The main switch of a small indoor vehicle must stand on the frame, not on the removable plastic cover, and needs a support. The switch has a 19 mm threaded body and a nut, and its seat lies 161 mm above the floor pan; its 14.5 mm button comes up into a 19 mm hole in the cover and must not touch the edge when pressed down with 50 N, even off-centre. The pan has two M4 threads, 16 mm apart, 37 mm inboard of the switch's axis, and is free only from 2 mm outboard to 46 mm inboard of it. Yearly need: 200.

What matters here is stiffness: the button has 2.25 mm of air round it, at the top of a tall, thin support.

A Z of folded sheet does it in one piece: foot on the pan, upright web, and a top that reaches 24 mm out to the switch. The foot turns inboard, to the threads, where a driver reaches its screws from above. It is laser-cut from mild steel S235, folded twice, and zinc-plated once its foot is drilled.

The 50 N acts 24 mm from the web, so it bends it with 1.2 N m. With a web 30 mm wide, 157 mm high and 4 mm thick, the top leans 1200 × 157² / (2 × 210,000 × 160) = 0.44 mm, or 0.57 mm when the button is pressed at its outer edge.

The button's end is 7 mm above the middle of the bracket's top, so it moves 0.6 mm. The foot's screws have 0.25 mm of play, but stand 16 mm apart and 37 mm from the switch: the bracket can turn on them, which puts the switch up to 1.2 mm to the side. Together that is √(0.6² + 1.2²) = 1.3 mm, and with 0.1 at the switch and 0.25 at the cover's screws it makes 1.7 mm, so the button stays clear.

Aluminium 5052 of the same thickness is a third as stiff: the button would move 1.9 mm, or √(1.9² + 1.2²) + 0.35 = 2.6 mm with the play, and could rub. In 3 mm steel it would move 1.5 mm, which with the play takes up all the air. So the sheet is 4 mm steel. The bracket weighs 185 g, against 63 g in 5052.

The top ends in a 30 mm round about the 19.2 mm hole. The foot's 4.5 mm holes are drilled after folding, measured from the switch's hole: a fold half a degree out moves the top by 1.4 mm, and this way the switch still comes to its place.

CAD program (build123d, mm):

```python
"""Switch bracket. It holds the main switch under its hole in the cover.

Mild steel S235, for stiffness; zinc-plated after the foot's holes are drilled.

The pan's top is at z = 157, the switch's axis at x = -392, y = 140, and +x points inboard.
"""

import math
from build123d import *

DOWN = (Align.CENTER, Align.CENTER, Align.MAX)
CLEAR = {3: 3.4, 4: 4.5, 5: 5.5, 6: 6.6, 8: 9}  # ISO 273 medium


def tan(a):
    return math.tan(math.radians(a))


def grid(xs, ys):
    return [(x, y) for x in xs for y in ys]


def both(v, about=0):
    return (about - v, about + v)


PAN_T = 5
PAN_Z = 152
PAN_TOP = PAN_Z + PAN_T
MAIN_AT = (-392, 140)
MAIN_HOLE = 19.2
MAIN_Z, MAIN_WEB_X, MAIN_BRACKET_W, MAIN_SCREWS = 318, -368, 30, grid((-355,), both(8, MAIN_AT[1]))  # its bracket stands on the pan
PANEL_T = 4


def rounded(points, r, grow=0):
    """A polygon with round corners; r is one radius, or one for each corner."""
    with BuildSketch() as sketch:
        Polygon(*points, align=None)
        for point, radius in zip(points, r if isinstance(r, list) else [r] * len(points)):
            if radius:
                fillet(sketch.vertices().sort_by_distance(point)[0], radius)
        if grow:
            offset(amount=grow)
    return sketch.sketch


def bent(points, t, r):
    """The section of a sheet of thickness t, bent to inside radius r along a middle line."""
    ways = [(Vector(b) - Vector(a)).normalized() for a, b in zip(points, points[1:])]
    corners, radii = [], []
    for side in (1, -1):
        for p, a, b in list(zip(points, ways[:1] + ways, ways + ways[-1:]))[::side]:
            shift = Vector(-a.Y - b.Y, a.X + b.X) * (side * t / 2 / (1 + a.dot(b)))
            turn = a.cross(b).Z * side
            corners.append((p[0] + shift.X, p[1] + shift.Y))
            radii.append(0 if abs(turn) < 1e-6 else r if turn > 0 else r + t)
    return rounded(corners[::-1], radii[::-1])


def holes(points, d, plane, deep, sink=0, point=False):
    """Holes from a plane down into the part, with a 90 degree countersink or a drill's point."""
    with Locations(*[plane.location * Pos(*p) for p in points]):
        Cylinder(d / 2, deep, align=DOWN, mode=Mode.SUBTRACT)
        if sink:
            Cone(d / 2, sink / 2, (sink - d) / 2, align=DOWN, mode=Mode.SUBTRACT)
        if point:
            with Locations((0, 0, -deep)):
                Cone(0, d / 2, d / 2 / tan(70), align=DOWN, mode=Mode.SUBTRACT)


def level(z):
    return Plane.XY.offset(z)


def flank(y):
    """Coordinates x and z at y, looking toward -y."""
    return Plane.XZ.offset(-y)


(x, y), foot, z, top = MAIN_AT, PAN_TOP + PANEL_T / 2, MAIN_Z - PANEL_T / 2, level(MAIN_Z)
with BuildPart() as bracket:
    extrude(flank(y) * bent([(MAIN_SCREWS[0][0] + 7, foot), (MAIN_WEB_X, foot), (MAIN_WEB_X, z), (x, z)], PANEL_T, PANEL_T), MAIN_BRACKET_W / 2, both=True)
    with Locations((x, y, MAIN_Z)):
        Cylinder(MAIN_BRACKET_W / 2, PANEL_T, align=DOWN)
    holes([MAIN_AT], MAIN_HOLE, top, PANEL_T)
    holes(MAIN_SCREWS, CLEAR[4], level(PAN_TOP + PANEL_T), PANEL_T)

result = bracket.part
```
